The rear roof of a spraying drone, with the way in for its battery. Origin on the floor at the aircraft's centre, y to the tail.

- The pack, 172 x 116 mm, is lifted out upward. Its middle is at y = 203 and its top at z = 731. A plug lug 44 mm wide reaches forward to y = 121.
- The canopy ends at y = 100, its corners at z = 729. Side covers end at y = 84, the belly at z = 679.
- The skin runs from x = ±186, z = 676 and ±96, z = 741 at y = 80 to ±118, z = 676 at y = 298.
- M4 pillars end at (±117, 122, 721) and (±112, 226, 706).
- A hatch 204 mm wide hinges on the line y = 278, z = 722, with M3 screws at x = ±28, 11 mm from it down the sloping rear face. Its latch hooks under your edge at y = 116.

Rain and hosing must not reach the electronics. 1,000 a year.

Water decides most of this shape. A rim 1.5 mm thick stands 2.5 mm above the skin round the front and sides of the battery opening, under the hatch. With a lap under the canopy only between x = ±62, a seam at least 0.8 mm wide would lie open to the inside from there to about x = 130 on each side, then round the canopy's corner and down the front edge, against the side cover, to z = 682, and let rain and hosing in. So at y = 100.8 the skin steps down to a ledge 1.7 mm thick, about 3 mm below the canopy's edge. It reaches 10 mm under the canopy, right across, and runs round the canopy's corners to the side covers. A closed-cell foam strip 10 mm wide and 5 mm thick is stuck on top, and the canopy presses it down to about 3 mm. At each end the strip runs on 1 mm past the ledge, against the end of the side cover's top edge. Down the side covers, from x = 136 outward, a lip 1.7 mm thick reaches 8 mm over the outside of their ends and stands 3 mm clear of them. The same foam, 8 mm wide, is stuck under it and pressed as the cover is screwed down.

The opening leaves 2 mm round the pack. A notch 52 mm wide reaches forward to y = 116 for the plug lug, and its front edge is what the latch hooks under.

It is injection moulded in ASA with a 1.7 mm wall, since ASA stands up to the sun. The outer faces and the steps to the ledge and the lips lean so that it draws upward. Four wells, 10 mm wide at the seat, sink to the pillars and take the M4 screws without pulling the skin down. The hinge holes are square to a sloping face, so they are drilled in a jig afterwards; a slide in the mould would cost more.

The model, in CadQuery:

```python
"""Tail cover."""

import math
import cadquery as cq

SIDES = (1, -1)
PLATE, LOWER_BOTTOM, FRAME_GAP = 1.5, 538, 75
LOWER_TOP = LOWER_BOTTOM + PLATE
UPPER_TOP = LOWER_TOP + FRAME_GAP + PLATE
WALL = 1.7
SEAM = 0.8
SKIRT = [(-372, 622), (-300, 644), (-222, 668), (-85, 711), (45, 729), (100, 729)]  # y, z of the canopy's lower edge
CANOPY_END = SKIRT[-1][0]
TAIL_LAP = (118, 10)  # the ledge reaches so far under the canopy; beyond this half width it runs on to the side covers
CANOPY_SEAT = [(90, 736.9), (121, 730.4), (125, 726), (200, 724), (200, 800)]  # x, z of the ledge, 3 mm below the canopy's rear edge for a foam strip
SIDE_SEAT = [(120, 670), (120, 731.6), (145.4, 730.3), (179.6, 706), (204.4, 670)]  # x, z of the lip's inner face, 3 mm outside the side cover for a foam strip
SIDE_LAP = (136, 8)  # x where the lip starts, clear of the canopy, and its reach over the side cover
COAMING_H = 2.5
TAIL_PILLARS = (105, 90)
WELL_D, WELL_DRAFT = 10, 1.5
SIDE_END = 84
TAIL = [(186, 80, 676), (175, 80, 705), (136, 80, 731), (96, 80, 741), (192, 168, 676), (187, 174, 694), (122, 190, 725), (94, 278, 722), (118, 298, 676), (108, 292, 706)]
TAIL_RIM, TAIL_WELLS = 682, [(117, 122, UPPER_TOP + TAIL_PILLARS[0]), (112, 226, UPPER_TOP + TAIL_PILLARS[1])]
HATCH = [(102, 106, 715), (102, 285, 714), (76, 112, 753), (76, 205, 749), (84, 264, 738), (99, 110, 740), (99, 215, 737)]
HATCH_SEAM = (0, 278, 722)
HINGE_SCREW = (28, 11)
BATTERY = (172, 116, 237)
BATTERY_Y = 203
X = cq.Vector(1, 0, 0)
Z = cq.Vector(0, 0, 1)


def cos(angle):
    return math.cos(math.radians(angle))


def tan(angle):
    return math.tan(math.radians(angle))


def brick(x0, x1, y0, y1, z0, z1):
    corner = (min(x0, x1), min(y0, y1), min(z0, z1))
    return cq.Workplane("XY", origin=corner).box(abs(x1 - x0), abs(y1 - y0), abs(z1 - z0), centered=False)


def prism(outline, plane, start, end):
    """An outline on a plane, drawn out from start to end along the plane's normal."""
    return cq.Workplane(plane).workplane(offset=start).polyline(outline).close().extrude(end - start)


def trimmed(body, plane, offset=0.0):
    """A body without what lies above a plane."""
    return body.cut(cq.Workplane(plane).workplane(offset=offset).rect(4000, 4000).extrude(2000))


def both_halves(half):
    return [*half, *((-x, y) for x, y in reversed(half))]


def grown(outline, by):
    """A closed outline with every side moved outward."""
    turn = math.copysign(1, sum(a[0] * b[1] - a[1] * b[0] for a, b in zip(outline, outline[1:] + outline[:1])))
    moved = []
    for before, here, after in zip(outline[-1:] + outline[:-1], outline, outline[1:] + outline[:1]):
        n, m = ((cq.Vector(*b) - cq.Vector(*a)).normalized().cross(Z) * turn for a, b in ((before, here), (here, after)))
        moved.append((cq.Vector(*here) + (n + m) * (by / (1 + n.dot(m)))).toTuple()[:2])
    return moved


def facets(corners, merge=4):
    """The flat faces that span a set of corner points; faces within a few degrees of a larger one become part of it."""
    points = [cq.Vector(*p) for p in corners] + [cq.Vector(-x, y, z) for x, y, z in corners]
    middle, found = sum(points, cq.Vector()) * (1 / len(points)), []
    plain = [p.toTuple() for p in points]
    triples = [
        (a, b, c)
        for n, a in enumerate(points)
        for m, b in enumerate(points[n + 1:], n + 1)
        for c in points[m + 1:]
    ]
    for a, b, c in triples:
        normal = (b - a).cross(c - a)
        if normal.Length > 1:
            unit = normal.normalized() * math.copysign(1, normal.dot(a - middle))
            (i, j, k), height = unit.toTuple(), unit.dot(a)
            if all(i * x + j * y + k * z < height + 1e-6 for x, y, z in plain):
                found.append((round(normal.Length, 3), unit, a))
    planes = []
    for _, unit, a in sorted(found, key=lambda f: (-f[0], round(abs(f[1].x), 6), round(f[1].y, 6), round(f[1].z, 6))):
        if all(unit.dot(p.zDir) < cos(merge) for p in planes):
            planes.append(cq.Plane(origin=a, normal=unit))
    return planes


def upper_body(corners, inset=0.0):
    """A block with every upper facet sliced off it, inset below the outer skin."""
    block = brick(-400, 400, -800, 600, 300, 1000)
    for plane in facets(corners):
        if plane.zDir.z > 0.02:
            block = trimmed(block, plane, -inset)
    return block


def well(seat, depth):
    """Outside and inside of a screw well that rises from its seat, and the screw's hole."""
    seat, r = cq.Vector(*seat), WELL_D / 2
    flare = depth * tan(WELL_DRAFT)
    outside = cq.Solid.makeCone(r + 2, r + 2 + flare, depth, seat, Z)
    inside = cq.Solid.makeCone(r, r + flare, depth, seat + Z * WALL, Z)
    hole = cq.Solid.makeCylinder(5.2 / 2, WALL + 2, seat - Z, Z)
    return [cq.Workplane(obj=shape) for shape in (outside, inside, hole)]


def hatch_hinge_frame():
    """On the seam, z out of the two faces, y down the tail."""
    normal = X.cross(cq.Vector(0, *HATCH[1][1:]) - cq.Vector(0, *HATCH[4][1:]))
    return cq.Plane(origin=HATCH_SEAM, xDir=X, normal=normal)


def tail_holes():
    x, y = HINGE_SCREW
    return (
        cq.Workplane(hatch_hinge_frame())
        .workplane(offset=1)
        .pushPoints([(s * x, y) for s in SIDES])
        .circle(3.4 / 2)
        .extrude(-(WALL + 2))
    )


def battery_way(wall=0.0):
    """The opening in the tail cover, with a notch for the pack's plug."""
    half, near, far = BATTERY[0] / 2 + 2, BATTERY_Y - BATTERY[1] / 2 - 2, BATTERY_Y + BATTERY[1] / 2 + 2
    return prism(grown(both_halves([(26, near - 27), (26, near), (half, near), (half, far)]), wall), "XY", 700, 800)


def canopy_seat(wall=0.0):
    """The room over the ledge for the canopy's rear edge or, with a wall, what stands round it."""
    rear = cq.Plane(origin=(0, CANOPY_END + SEAM, 724), normal=(0, 1, -tan(1)))
    return trimmed(prism(grown(both_halves(CANOPY_SEAT), wall), "XZ", -120, 0), rear, wall)


def side_seat(side, wall=0.0):
    """The room under the lip for a side cover's end or, with a wall, what stands round it."""
    rear = cq.Plane(origin=(0, SIDE_END + SEAM, 740), normal=(0, 1, tan(1)))
    return trimmed(prism(grown([(side * x, z) for x, z in SIDE_SEAT], wall), "XZ", -100, 0), rear, wall)


def make_tail_cover():
    coaming = (
        battery_way(1.5)
        .intersect(upper_body(TAIL, -COAMING_H))
        .intersect(brick(-100, 100, 0, BATTERY_Y + BATTERY[1] / 2 - 8, 700, 800))
    )
    tail = upper_body(TAIL).union(coaming).intersect(brick(-250, 250, SIDE_END + SEAM, 310, TAIL_RIM, 800))

    # Where the canopy's rear edge lies, and the room for its pillars in front of the ledge
    half, lap = TAIL_LAP
    tail = tail.cut(canopy_seat()).cut(brick(-half, half, 0, CANOPY_END - lap, 700, 800))

    for s in SIDES:  # lips over the side covers' ends
        start, reach = SIDE_LAP
        lip = side_seat(s, WALL).intersect(brick(s * start, s * 250, SIDE_END - reach, 100, TAIL_RIM, 800))
        tail = tail.union(lip.cut(side_seat(s)))
    tail = tail.cut(upper_body(TAIL, WALL).cut(canopy_seat(WALL)))

    skin = upper_body(TAIL, WALL / 2)
    for s in SIDES:
        for x, y, z in TAIL_WELLS:
            outside, inside, hole = well((s * x, y, z), 30)
            tail = tail.union(outside.intersect(skin)).cut(inside).cut(hole)

    return tail.cut(battery_way()).cut(tail_holes())


result = make_tail_cover()
```
